- Lets air back into a vacuum chamber of about 2 litres, and seals it again, by hand and without tools.
- Datum: top face of the lid; mm, up positive.
- Lid: stainless, 8 thick, with an M6 thread right through.
- Round the thread is a recess 11.2 wide and 1.5 deep with an O-ring 6 × 2.
- When shut, the screw must squeeze the ring and stop on metal.
- Filling should take under half a minute, but not come as a blast on light specimens.
- The thread runs dry, since grease would foul the vacuum. It is used at every load.
- Finger torque about 0.2 N m; free space above the lid.
- 200 a year.

A dry stainless screw would gall in a stainless lid, so I turn this one from phosphor bronze and leave its thread bare.

The flange is 16 mm across. Its flat underside spans the 11.2 mm recess and stops on the lid. The O-ring is then squeezed from 2 to 1.5 mm, or 25%.

Air shouldn't have to creep along the thread. Under the flange the shank is relieved to 4.6 mm for 2 mm, and a 1.2 mm cross hole leads from there to a 1.5 mm bore down the middle. Once the flange leaves the O-ring, the way is open. The bore's 1.77 mm² pass at most about 0.35 L/s, so filling takes at least 6 s; the real time is to be tested.

An 18 mm knurled head, 5.5 mm thick, stands on a 10 mm neck.

The model, in build123d:

```python
"""Vent screw."""

from math import pi, radians, tan
from build123d import *

LID_T = 8
VENT_D = 18
VENT_HEAD_T = 5.5
VENT_H = 15.5
VENT_NECK_D = 10
VENT_FLANGE_D = 16
VENT_FLANGE_T = 4.5
VENT_THREAD, VENT_RELIEF_D, VENT_WAY, VENT_CROSS_D = 6, 4.6, 1.5, 1.2
EDGE = 0.5
RELIEF = 2
THREAD_LEAD = 0.7
KNURL_PITCH, KNURL_SLANT, KNURL_H = 1.6, 30, 0.25
CUT = Mode.SUBTRACT


def drum(d, z0, z1, mode=Mode.ADD):
    with Locations((0, 0, (z0 + z1) / 2)):
        Cylinder(d / 2, abs(z1 - z0), mode=mode)


def bore(d, z0, z1):
    drum(d, z0, z1, CUT)


def rims(builder, d, *heights):
    """The round edges of that diameter at those heights."""
    return builder.edges().filter_by(GeomType.CIRCLE).filter_by(lambda e: abs(2 * e.radius - d) < 0.01 and any(abs(e.arc_center.Z - z) < 0.01 for z in heights))


def half_section(*points):
    with BuildSketch(Plane.XZ) as section:
        Polygon(*points, align=None)
    return section.sketch


def knurl(d, z0, z1):
    """Raised diamonds in staggered rows, their tips on the diameter."""
    teeth, root = round(pi * d / KNURL_PITCH), d / 2 - KNURL_H
    rows = round((z1 - z0) * 2 * tan(radians(KNURL_SLANT)) / KNURL_PITCH)
    along, across = 0.95 * (z1 - z0) / rows, 0.95 * pi * root / teeth
    with BuildPart() as diamond:
        with BuildSketch():
            Polygon((along, 0), (0, across), (-along, 0), (0, -across))
        extrude(amount=1.2 * KNURL_H, taper=50)
    revolve(half_section((root, z0), (d, z0), (d, z1), (root, z1)), Axis.Z, mode=CUT)
    with Locations(*[Location((0, 0, z0 + (z1 - z0) * k / rows), 180 * k / teeth) for k in range(1, rows)]), PolarLocations(d / 2 - 1.2 * KNURL_H, teeth):
        add(diamond.part, rotation=(0, 90, 0))


knurled = True

with BuildPart() as screw:
    drum(VENT_FLANGE_D, 0, VENT_FLANGE_T)
    chamfer(rims(screw, VENT_FLANGE_D, VENT_FLANGE_T), 1.5)
    drum(VENT_NECK_D, VENT_FLANGE_T, VENT_H)
    drum(VENT_D, VENT_H - VENT_HEAD_T, VENT_H)
    drum(VENT_RELIEF_D, -RELIEF, 0)
    drum(VENT_THREAD, -LID_T, -RELIEF)
    chamfer(rims(screw, VENT_D, VENT_H - VENT_HEAD_T, VENT_H), EDGE)
    chamfer(rims(screw, VENT_THREAD, -LID_T), THREAD_LEAD)
    bore(VENT_WAY, -LID_T, 0)  # once the seal is lifted, air enters at the relief and runs down the middle
    with Locations(Location((0, 0, -RELIEF / 2), (90, 0, 0))):
        bore(VENT_CROSS_D, -VENT_THREAD, VENT_THREAD)
    if knurled:
        knurl(VENT_D, VENT_H - VENT_HEAD_T, VENT_H)

result = screw.part
```
